- Fixed half of the latch on a firebox door. A pivoted bar falls into it by its own weight and should pull the door tight against its frame.
- Datum: the flat face of the steel end plate that the door shuts on, and the bar's lower edge when latched.
- The bar is 6 mm thick and 28 mm wide. Shut, it lies level with its inner face 6 mm off the end plate. It turns in a plane parallel to that plate, about a pivot 90 mm from the catch.
- The door may stand a few millimetres proud when the bar comes down.
- Wear must not let the door go loose.
- Worst load: 15 kg of wood rolling against the door, 150 N outward on the bar.
- Around 300 °C, ash and rain. One per firebox, 300 a year.

The bar falls with little force, so the shape has to do the pulling. A hook laser-cut from 6 mm S235 holds the whole profile in one flat piece, and it is welded to the end plate by a 25 mm foot.

The mouth is 19 mm from the end plate before its corner is rounded, 7 mm more than the bar's outer face needs. A ramp leads the bar inward to a seat at 12 mm, where that face belongs. The seat leans only 8°. An outward push on it lifts the bar with 0.14 of its force, which ordinary dry steel friction resists, though sooty faces should be tried. The slot goes 5 mm deeper than the bar's resting place, so the bar can sink as the faces wear.

The hook is 14.4 mm deep at the slot's corner: 150 N x 14 mm / 207 mm³ is about 10 MPa.

The model, in CadQuery:

```python
"""Catch. The ramp leads the latch onto a shallow wedge, which draws the door tight and locks itself."""

from math import radians, tan
import cadquery as cq

PLATE = 6
CATCH_OUT = 32
CATCH_FOOT = 30
CATCH_RAMP = (7, 26)
CATCH_WEDGE, CATCH_SPARE = 8, 5  # angle of the seat, and room under the latch to take up wear

notch, slope, (ramp_out, top) = 2 * PLATE, tan(radians(CATCH_WEDGE)), CATCH_RAMP
catch = (
    cq.Workplane("XY")
    .polyline([(0, -CATCH_SPARE), (0, -CATCH_FOOT), (notch, -CATCH_FOOT), (CATCH_OUT, 0), (CATCH_OUT, top), (notch + ramp_out, top),
               (notch + slope * top / 3, top / 3), (notch - slope * CATCH_SPARE, -CATCH_SPARE)])
    .close()
    .extrude(PLATE)
    .edges("|Z").edges(">Y").fillet(3)
)

result = catch
```
